Design the stand for a belt motor inside a robot's turret.

Datum: motor axis on the mounting plate's top face; the belt runs off toward -x; mm.

- Motor above, shaft down: 60 square flange, 50 pilot, four M5 screws on 70; shaft 14 by 30 long.
- Its pulley is 55 across and must turn freely below the motor, with the belt free to leave.
- The motor must move ±2.5 in x to tension the belt, then be clamped. The belt pulls 60 N a span.
- On the blind side, two headed shoulder screws stay in the plate at (±14, -40): shoulder 6 across and 10 high, head 10 across.
- On the open side, the plate has M5 threads at (±10, 39). A key reaches only these.
- Technicians change the belt with the turret in place.
- 200 a year.

The blind side decides the shape: nothing there may need a tool. That foot is 9.9 mm thick and slides under the fixed heads with 0.1 mm of play. Its edge lies against the 6 mm shoulders, which guide it along the belt. The other foot has two slots of 5.5 mm with ±2.5 mm of travel, and two screws on washers clamp it.

The stand is 33 mm high, so the 30 mm shaft ends 3 mm above the plate. The tunnel below is 58 mm wide, 1.5 mm clear of the pulley on each side, and open at both ends for the belt. Its walls are 4.5 mm thick. The deck is 9 mm thick, with the 50 mm pilot bore and M5 threads right through.

I mill it from a block of 6061-T6. All the seats are then cut in two set-ups, and 200 a year would not repay a casting pattern.

CAD program (CadQuery, mm):

```python
"""Motor bridge."""

import cadquery as cq

LEAD = 0.5  # lead-in chamfer
CLEAR = {3: 3.4, 4: 4.5, 5: 5.5, 6: 6.6, 8: 9}

SERVO_400_PILOT, SERVO_400_BOLTS = 50, (70, 4, 5)  # circle, count, thread
SLIDE = 2.5  # each way in the stand's slots; the belt is set to 60 N a span
BRIDGE, BRIDGE_H, BRIDGE_DECK, BRIDGE_WALLS = (62, 83, 6), 33, 9, (29, 33.5)  # the stand: length, width, corner
BRIDGE_GUIDES, BRIDGE_CLAMPS, GUIDE_SCREW = [(-14, -40), (14, -40)], [(-10, 39), (10, 39)], (6, 10)  # ISO 7379: the shoulder's diameter and length
BRIDGE_FOOT = GUIDE_SCREW[1] - 0.1
BRIDGE_Y = BRIDGE_GUIDES[0][1] + (GUIDE_SCREW[0] + BRIDGE[1]) / 2


def make_motor_bridge():
    inner, outer = BRIDGE_WALLS
    length, width, corner = BRIDGE
    bridge = (
        cq.Workplane("XY")
        .center(0, BRIDGE_Y)
        .rect(length, width)
        .extrude(BRIDGE_H)
        .edges("|Z")
        .fillet(corner)
    )
    bridge = bridge.cut(
        cq.Workplane("XY").box(100, 2 * inner, BRIDGE_H - BRIDGE_DECK, centered=(True, True, False))
    )
    for way in (-1, 1):
        ledge = (
            cq.Workplane("YZ")
            .polyline([(way * outer, BRIDGE_FOOT), (way * 60, BRIDGE_FOOT), (way * 60, BRIDGE_H), (way * outer, BRIDGE_H)])
            .close()
            .extrude(50, both=True)
        )
        bridge = bridge.cut(ledge)

    slots = (
        cq.Workplane("XY")
        .pushPoints(BRIDGE_CLAMPS)
        .slot2D(2 * SLIDE + CLEAR[5], CLEAR[5])
        .extrude(BRIDGE_FOOT)
    )
    bridge = bridge.cut(slots)

    # threads stand at their major diameter
    circle, count, thread = SERVO_400_BOLTS
    return (
        bridge.faces(">Z")
        .workplane(origin=(0, 0, BRIDGE_H))
        .pushPoints([(0, 0)])
        .cskHole(SERVO_400_PILOT, SERVO_400_PILOT + 2 * LEAD, 90)
        .polarArray(circle / 2, 45, 360, count)
        .hole(thread)
    )


result = make_motor_bridge()
```
